- What it does: joins a foot hinge to the crown of a shopping robot's folding frame, and carries a cable along its underside.
- Datum: the floor of the lower socket.
- Lower socket: 22.3 mm bore, 46 deep, with an M4 bolt across it, fore and aft, at 32.
- Upper socket: the same bore and depth, its floor at 400, with an M4 bolt across it at 368, square to the lower one.
- Cable: 5 mm, held by three push-in clips at 95, 210 and 325 on the underside. The clips need 4.8 mm holes.
- Load: 21 N m of fore-and-aft bending at the lower end.
- Indoors and on damp car parks; handled each time the robot is folded.
- One per robot, 100 a year.

Two round sockets facing each other call for a plain tube. Stock 6063-T6, 22 × 1.5 mm, needs only sawing to 400 mm and drilling in a jig, then anodising against damp and hands.

The weakest place is the lower bolt hole, because it pierces the walls that bending stretches most. With the 4.5 mm hole taken out, the section modulus drops from 464 to 335 mm³. The stress is 21,000/335 = 63 MPa, well under the yield of about 170.

The upper 4.5 mm hole runs crosswise to suit its socket. The three clip holes go through the lower wall only, which leaves the visible top side whole and the upper wall at full strength.

CAD program (OpenSCAD, mm):

```openscad
// Left leg.

$fn = 96;

CLEAR_4 = 4.5;  // clearance hole
LEG_D = 22;
LEG_WALL = 1.5;
LEG_L = 400;
LEG_BOLT = 32;
CLIPS = [95, 210, 325];
CLIP_HOLE = 4.8;

cable = true;
eps = 0.01;

module tube(outside, inside, length) {
    linear_extrude(length)
        difference() {
            circle(d = outside);
            circle(d = inside);
        }
}

// Place along the tube, direction and diameter; the clips' holes pierce one wall only.
function leg_holes(cable) = concat(
    [
        [LEG_BOLT, [0, 1, 0], CLEAR_4, LEG_D],
        [LEG_L - LEG_BOLT, [1, 0, 0], CLEAR_4, LEG_D]
    ],
    [for (z = CLIPS) if (cable) [z, [0, -1, 0], CLIP_HOLE, LEG_D / 2]]
);

module leg_hole(z, way, d, depth) {
    translate([0, 0, z])
        rotate([0, 90, atan2(way[1], way[0])])
            translate([0, 0, LEG_D / 2 - depth - eps])
                cylinder(d = d, h = depth + 2 * eps);
}

difference() {
    tube(LEG_D, LEG_D - 2 * LEG_WALL, LEG_L);
    for (h = leg_holes(cable))
        leg_hole(h[0], h[1], h[2], h[3]);
}
```
